Twelve LED reflectors in a sewer crawler's lamp need to be kept in place near their front rims, and the circuit board between them should not show through the window. Taking the middle reflector of the lowest row as datum, they stand in centred rows of five, four and three, 25.5 mm apart, with rows 21 mm apart; each has a 21.3 mm body under a 23.5 mm rim that is 0.8 mm thick. The housing has a recess 1.5 mm deep, with a narrow ledge all round, whose outline runs 12.3 mm outside the centres of the corner reflectors, and the window lies 0.8 mm above the recess's top. The lamp is sealed and dry, gives off about 13 W, and 60 are made a year.

A flat plate with twelve holes does both jobs. It is 1.5 mm thick, so it fills the recess and its face is level with the housing's. The reflectors' rims then rest on it and take up the 0.8 mm under the window.

The holes are 21.5 mm, which leaves 0.1 mm all round the reflectors' bodies and centres each one, while the 23.5 mm rim covers the hole's edge. Between neighbours in a row 4 mm of plate remains, and about 3 mm between rows. At the outline it thins to 1.35 mm, where the ledge supports it.

The outline runs 12.1 mm outside the corner centres, 0.2 mm inside the recess, so the plate drops in without force and lies on the ledge.

Acetal sheet in grey is stiff at this thickness, doesn't conduct above the live board, and cuts cleanly by laser. With twelve holes and a sloping outline in one pass, no tool is needed.

CAD program (CadQuery, mm):

```python
"""Reflector mask. Spaces the reflectors, and hides the board between them."""

import cadquery as cq

LED_PITCH = 25.5
LED_ROW = 21
REFLECTOR_D = 23.5
LEDS = [((k - (count - 1) / 2) * LED_PITCH, row * LED_ROW) for row, count in enumerate((5, 4, 3)) for k in range(count)]
LAMP_ROOM = 12.3
MASK = 1.5
LAMP_CORNERS = [LEDS[0], LEDS[4], LEDS[11], LEDS[9]]


def lamp_outline(rim):
    """The outline that lies `rim` outside the middles of the corner reflectors."""
    return cq.Workplane("XY").polyline(LAMP_CORNERS).close().offset2D(rim, "arc")


mask = (
    lamp_outline(LAMP_ROOM - 0.2)
    .extrude(MASK)
    .faces(">Z")
    .workplane(origin=(0, 0, 0))
    .pushPoints(LEDS)
    .hole(REFLECTOR_D - 2)
)

result = mask
```
